- Job: the surface under a patient's foot in a motor-driven tray that tilts 45° up and down.
- The tray's steel floor is 108 mm wide between its side walls, with 2.5 mm inside bend radii along both edges.
- From the heel wall's front face, the floor runs 240 mm forward to an open end.
- A 3 mm weld fillet runs across the floor along the foot of that front face.
- Separate pads on side and heel walls will stand on this part.
- The tray's hinge lies 75 mm above the floor, about ankle height; the foot should not be raised much.
- Up to 1000 N stands on the middle of the sole, at rest.
- Bare or stockinged feet, disinfectant wipes, replacement with hand tools.
- Yearly need: 2,000.

A foot standing with 1000 N on roughly 100 cm² presses at 0.1 N/mm². The pad should take the chill and hardness off the steel, yet not let the foot sink or rise away from the hinge. I use 3 mm self-adhesive EVA foam, die-cut as a rectangle, with its rear edge skived to a bevel.

It is 103 mm wide, the flat floor between the two bend radii. At the full 108 mm its edges would climb the bends and lift. The 2.5 mm left bare on each side is covered by the wall pads, which stand on this one.

It is 240 mm long, from the heel wall to the open end, so no step lies under the toes. The weld takes up the last 3 mm of floor at the heel wall, and a square rear edge would climb it and lift. The underside of that edge is therefore bevelled, 3 mm at 45°, so that it clears the weld while the top still reaches the wall. Cutting the whole pad to 237 mm would not do: the heel wall's own pad, 3 mm thick, would then have nothing to stand on. With no holes and no left or right, a depot can stick in a new one without a template, the bevel toward the heel wall.

The model, in CadQuery:

```python
"""Sole liner. The origin lies on the tray's steel floor, straight below the hinge; the toes point to -y, and the heel wall's front face is at y = 31."""

import cadquery as cq

PLATE = 3  # sheet steel of the tray and of the frames beside it
SLAB = 6  # heel wall
PLATE_BEND = 2.5
FOAM = 3
STAND_HALF = 70
BUSH_L = 9
FLANGE_T = 1
SHIM_T = 1
BUSH_GAP = 0.7
END_PLAY = 0.3
CHEEK_IN = STAND_HALF - PLATE
LOBE_OUT = CHEEK_IN - SHIM_T - END_PLAY
TRAY_IN = LOBE_OUT - PLATE - BUSH_GAP - (BUSH_L - FLANGE_T)
TRAY_TIP = -209
HEEL_BACK = 37
WELD = 3  # fillet along the foot of the heel wall's front face

# seen from the side; the rear edge is bevelled underneath, to clear the weld
liner = (
    cq.Workplane("YZ")
    .polyline([(TRAY_TIP, 0), (HEEL_BACK - SLAB - WELD, 0), (HEEL_BACK - SLAB, FOAM), (TRAY_TIP, FOAM)])
    .close()
    .extrude(TRAY_IN - PLATE_BEND, both=True)
)

result = liner
```
